The lever under a drone's elevon, through which a pushrod moves it by ±25 degrees. Two per aircraft, 200 a year.

Take the hinge line as datum, y aft and z up, with the elevon neutral. The rod's end must act at y 2, z -17. It is 2 mm wire in a brass bush, 3 mm outside and 2.5 mm long, and it lies along the hinge. The elevon's underside is a flat slope from y 5, z -7.2 to y 34.5, z -0.5. It is a thin plastic profile, so nothing may be screwed into it.

The servo gives at most 0.9 N m at the hinge, which makes 53 N in the rod with the elevon neutral, both ways. The lever moves in a tunnel 13.6 mm wide, whose floor is about 22 mm under the hinge. The top edge of its walls slopes from 10.5 mm under the hinge at y -1 to 15 mm at y 14, where they end; ahead of y -1 they reach up to the wing's skin. Grit can get in.

A thin profile that takes no screws has to be held over an area. The horn therefore has a wide foot for bonding and an upright plate for the rod. It is small and has a sloping foot, and 200 a year do not pay for a mould, so I print it in PA12 powder.

The foot is 14 mm wide, 20 mm long and 1.2 mm thick, and lies along the slope with 0.1 mm for adhesive. The bond is loaded most with the elevon 25 degrees up. The rod then has only 15.6 mm of lever about the hinge, so 0.9 N m makes 58 N in it, and it passes about 16 mm from the bond's middle. That tilts the foot with some 930 N mm and, with the pull itself, loads the bond with about 1.05 MPa at the ends, which is low for an adhesive. The foot is wider than the tunnel, but with the elevon 25 degrees down it stays 1.3 mm above the tunnel's walls.

The plate is 2.5 mm thick, as long as the bush, and leaves over 5 mm to each side of the tunnel. It is broad at the foot and narrows to a 6 mm eye, which ends 2 mm above the tunnel's floor. The eye's hole is 3.2 mm, so that the brass bush can be bonded in and takes the wear.

The model, in build123d:

```python
"""Horn."""

from build123d import *

SLIP = 0.2  # play of a bonded tube or tab in a cut hole
ELEVON_SECTION = [(0.4, 1.3), (34.5, 1.3), (34.5, -0.5), (5, -7.2), (0.4, -1.3), (0.4, -0.3), (6.7, -0.3), (6.7, 0.3), (0.4, 0.3)]
HORN_HOLE = (2, -17)
HORN_T = 2.5
BUSH_D = 3

(y1, z1), (y0, z0) = ELEVON_SECTION[2:4]
under = lambda y, depth: (y, z0 + (z1 - z0) * (y - y0) / (y1 - y0) - 0.1 - depth)
with BuildPart() as part:
    with BuildSketch(Plane.YZ):
        Polygon(under(y0 + 1, 0), under(y0 + 1, 1.2), under(26, 1.2), under(26, 0), align=None)
    extrude(amount=7, both=True)
    with BuildSketch(Plane.YZ):
        with Locations(HORN_HOLE):
            Circle(3)
        Polygon(under(y0 + 1, 0.6), (HORN_HOLE[0] - 2, HORN_HOLE[1] + 2), (HORN_HOLE[0] + 1.4, HORN_HOLE[1] - 2.6), under(24, 0.6), align=None)
        with Locations(HORN_HOLE):
            Circle((BUSH_D + SLIP) / 2, mode=Mode.SUBTRACT)
    extrude(amount=HORN_T / 2, both=True)

result = part.part
```
